The battery bay under our quadcopter is open at the front and needs closing, 200 times a year. The panel keeps spray and stones off the packs and stiffens the front corners against sideways racking. The packs push on a separate stop, 24 mm high, that is screwed to the floor. It leans on the panel's foot with part of 255 N in a hard landing.

Take the middle of the opening as datum, x across and y up. Two upright posts, 8 mm square, stand at x = ±74 and have M3 threads facing forward at y = ±37. The outer edges of floor and roof end flush with the posts' front, at x = ±79. The floor's underside is at y = −60 and the roof's top at y = 60. The aircraft's belly begins at y = 63, and nothing may touch it. Weight counts, as in everything that flies.

A flat sheet does both jobs. Screwed to each post at two heights 74 mm apart, it works as a shear panel and keeps the corners square.

The racking load is light, so I choose phenolic laminate, 1.5 mm thick. How far the stop's push bows it is to be tested. The laminate has about half the density of aluminium and doesn't mind rain. It is drilled and cut on the router, with no tooling at this volume.

The outline is 158 × 120 mm. That covers the edges of floor and roof and ends 3 mm below the belly. The corners are rounded to 3 mm. Four 3.4 mm holes give the M3 screws 0.2 mm of play all round, which takes up the posts' position. There are no windows, since the panel faces the spray.

The part in FreeCAD (millimetres):

```python
"""Front panel."""

import FreeCAD as App
import Part
from FreeCAD import Vector

ARM_Z = 370  # the plane of the four arms
M3_CLEAR = 3.4
BELLY = -32
PAD_H = 3
BAY_W = 158
POST_L = 116
PANEL_T = 1.5
SHEET_T = 2  # roof
ROOF_Z = ARM_Z + BELLY - PAD_H - SHEET_T  # underside of the roof
TRAY_Z, PANEL_Z = ROOF_Z - POST_L - SHEET_T, ROOF_Z - POST_L / 2
POST_X, POST_CROSS = 74, 21
PANEL_SCREWS = [(x * POST_X, y * (POST_L / 2 - POST_CROSS)) for x in (-1, 1) for y in (-1, 1)]


def bores(places, d, depth):
    """Round holes or bosses that start on a plane and run along its normal."""
    return [Part.makeCylinder(d / 2, depth, Vector(x, y, 0)) for x, y in places]


def panel_blank(width, top):
    blank = Part.makeBox(width, top - TRAY_Z, PANEL_T, Vector(-width / 2, TRAY_Z - PANEL_Z, 0))
    corners = [e for e in blank.Edges if abs(e.Length - PANEL_T) < 1e-6]
    return blank.makeFillet(3, corners)


panel = panel_blank(BAY_W, ROOF_Z + SHEET_T)
panel = panel.cut(bores(PANEL_SCREWS, M3_CLEAR, PANEL_T))

result = panel
Part.show(result)
```
